The rotor core of a servo motor is a 73 mm stack of sheets that carries magnetic flux and 21.6 N m from its magnets to the shaft, at up to 3000 rpm. About the shaft's axis, the seat is 32.06 mm across with one straight slot, 3.05 mm wide and 1.4 mm deep; eight magnets in each of two rows lie on a radius of 34.5 mm, 1.5 mm thick at their edges with parallel gaps of 1.6 mm between them, and the rear row must stand 7.5 degrees round from the front row. With 1.75 million sheets a year, one shape should do for the whole stack.

I stamp the sheet from 0.5 mm M400-50A in one stroke, so bore, key and outside keep their places to each other.

The 32 mm bore shrinks onto the shaft with 0.06 mm of press. A tab 3 mm wide and 1.1 mm high enters the shaft's slot and sets the angle. Even if the press gave nothing, each of the 146 tabs would carry only about 10 N at peak torque.

Eight ribs on the 69 mm outside locate the magnets. They are 1.4 mm wide, which leaves 0.1 mm at each side, and 0.9 mm high, lower than the magnets' edges.

The poles lie 3.75 degrees off the tab. When the rear half of the stack is turned over, the offset changes sides, and the two rows stand 7.5 degrees apart. This needs no second die and no second slot in the shaft.

The model, in CadQuery:

```python
"""Rotor lamination. The poles lie half the skew off the key, so that the rear half of the stack, turned over, has the whole skew."""

import cadquery as cq

SHEET_T = 0.5
SLOT_R = 0.3
POLES, ROW_SKEW, ROTOR_CORE_D, ROTOR_BORE, RIB_W, RIB_H = 8, 7.5, 69, 32, 1.4, 0.9
TAB_W = 3
TAB_H = 1.1

ribs = (
    cq.Workplane("XY")
    .polarArray(ROTOR_CORE_D / 2, 180 / POLES - ROW_SKEW / 2, 360, POLES)
    .rect(2 * RIB_H, RIB_W)
    .extrude(SHEET_T)
    .edges("|Z")
    .fillet(SLOT_R)
)

tab = (
    cq.Workplane("XY")
    .center(0, ROTOR_BORE / 2)
    .rect(TAB_W, 2 * TAB_H)
    .extrude(SHEET_T)
    .edges("|Z")
    .fillet(SLOT_R)
)

lamination = (
    cq.Workplane("XY")
    .circle(ROTOR_CORE_D / 2)
    .circle(ROTOR_BORE / 2)
    .extrude(SHEET_T)
    .union(ribs)
    .union(tab)
)

result = lamination
```
